Kibble goes stale, so the feeder's lid needs a seal against the hopper's wall. The lid's skirt drops into the hopper from above and carries a groove for it.

The plan is an oval: two half rounds joined by straight sides 25 mm long. All radii here belong to the half rounds. The groove's bottom is at 56.5 mm and it is 3 mm high. The skirt stands out to 57.1 mm above the groove and to 56.8 mm or a little more below it. The hopper's wall is at 58.4 mm at that height.

An owner presses the lid on and lifts it with a thumb, several times a week, and takes the seal out to wash it. It has to stay in its groove when the lid comes up. It touches food dust, not food. Plan for 20,000 a year.

The gap from groove to wall is 1.9 mm, and a solid ring squeezed across it would make the lid stiff to close. A thin fin bends instead, and takes up errors in two moulded walls.

The seal is a band 3 mm high that fills the groove, with a fin 0.7 mm thick along its lower edge. The fin reaches to 56.9 mm as moulded and to 58.9 mm once the band is on the lid, so the wall bends it back by about 0.5 mm. It folds upward as the lid goes down, into the free space beside the band.

The band's inside is moulded at 54.5 mm, 2 mm under the groove's bottom. That stretches it by 12.6 mm in 392 mm, or about 3%, and it stays put. An inside only 0.1 mm under the groove's bottom would stretch it by 0.6 mm in 404 mm, or 0.16%, while moulded silicone varies by about 0.5% in length. The band could then lie slack, and the fin could drag it out of its groove when the lid comes up. On the lid its outside, at 57.4 mm, clears the hopper by 1 mm, and only the fin rubs. Silicone stays soft after washing and comes out of a simple two-part press mould, parted under the fin.

The model, in CadQuery:

```python
"""Lid seal. A band in the groove of the lid's skirt, with a fin that the hopper's wall bends back by a fifth of the section"""

import cadquery as cq

OVAL_HALF = 12.5
LID_SEAL_H = 3
LID_SEAL_R = 56.5 - 1.9  # the groove's bottom, less 1.9 so that the lid stretches the band by about 3%
LID_SEAL_FIN = 2.3


def oval(r0, z0, r1, z1):
    """The oval plan of lid and hopper, with the radius r0 at z0 and r1 at z1."""
    return (
        cq.Workplane("XY", origin=(0, 0, z0))
        .slot2D(2 * (OVAL_HALF + r0), 2 * r0, 90)
        .workplane(offset=z1 - z0)
        .slot2D(2 * (OVAL_HALF + r1), 2 * r1, 90)
        .loft(ruled=True)
    )


seal = (
    oval(LID_SEAL_R + 0.8, 0, LID_SEAL_R + 0.75, LID_SEAL_H)
    .union(oval(LID_SEAL_R + LID_SEAL_FIN, 0, LID_SEAL_R + LID_SEAL_FIN, 0.7))
    .cut(oval(LID_SEAL_R - 0.1, 0, LID_SEAL_R - 0.1, LID_SEAL_H))
)

result = seal
```
